In a small spring-applied brake, a friction disc is squeezed between a moving armature and a fixed end plate. Please design the end plate.

The disc's lining is a ring from 31 to 38 mm diameter. It presses on your part with 40 N and drags with 0.24 N m. The plate rests on three spacers, 4.5 mm across, at radius 21.8 and 90, 210 and 330°, and is held there by M2.5 screws. Three more M2.5 screws at the same radius, at 30, 150 and 270°, hold the whole brake to the motor. Their 4.5 mm heads lie deeper in, and they go in after the brake is built.

A socket wrench, 19 mm across its outside, must reach a nut on the shaft through the middle. The housing round the plate is 50.9 mm inside. Dry, dusty from the lining. 5,000 a year.

This is a flat ring with one good face, so it is stamped from DC01 sheet and the friction face is ground. It ends up 1.8 mm thick.

The outside is 50.2 mm, 0.35 mm a side clear of the housing. The bore is 28 mm: it lets the 19 mm socket through and still ends 1.5 mm inside the lining's inner edge, so the whole ring rubs on steel.

Three 2.7 mm holes take the screws over the spacers. Between them, three notches 5.2 mm wide run in from the rim, and the 4.5 mm heads of the mounting screws pass through them. Their round ends stop 19.2 mm from the axis, just outside the lining's 19 mm, so no edge cuts into it.

The model, in CadQuery:

```python
"""Brake plate."""

import math
import cadquery as cq

BRAKE_R = 21.8
PLATE_T = 1.8
PLATE_D = 50.2
PLATE_BORE = 28
BRAKE_HOLE_D = 2.7
HEAD_NOTCH_W = 5.2


def polar(radius, angle):
    return (radius * math.cos(math.radians(angle)), radius * math.sin(math.radians(angle)))


BRAKE_ANGLES = (30, 150, 270)
SPACER_ANGLES = (90, 210, 330)
SPACERS = [polar(BRAKE_R, a) for a in SPACER_ANGLES]


def rim_notches(angles, width):
    """Round-ended notches from the brake's screw circle to the rim."""
    return (
        cq.Workplane("XY")
        .polarArray(BRAKE_R + 2, angles[0], 360, len(angles))
        .slot2D(4 + width, width)
        .extrude(PLATE_T)
    )


plate = (
    cq.Workplane("XY")
    .circle(PLATE_D / 2)
    .circle(PLATE_BORE / 2)
    .pushPoints(SPACERS)
    .circle(BRAKE_HOLE_D / 2)
    .extrude(PLATE_T)
    .cut(rim_notches(BRAKE_ANGLES, HEAD_NOTCH_W))  # the unit's three screws go in through these
)

result = plate
```
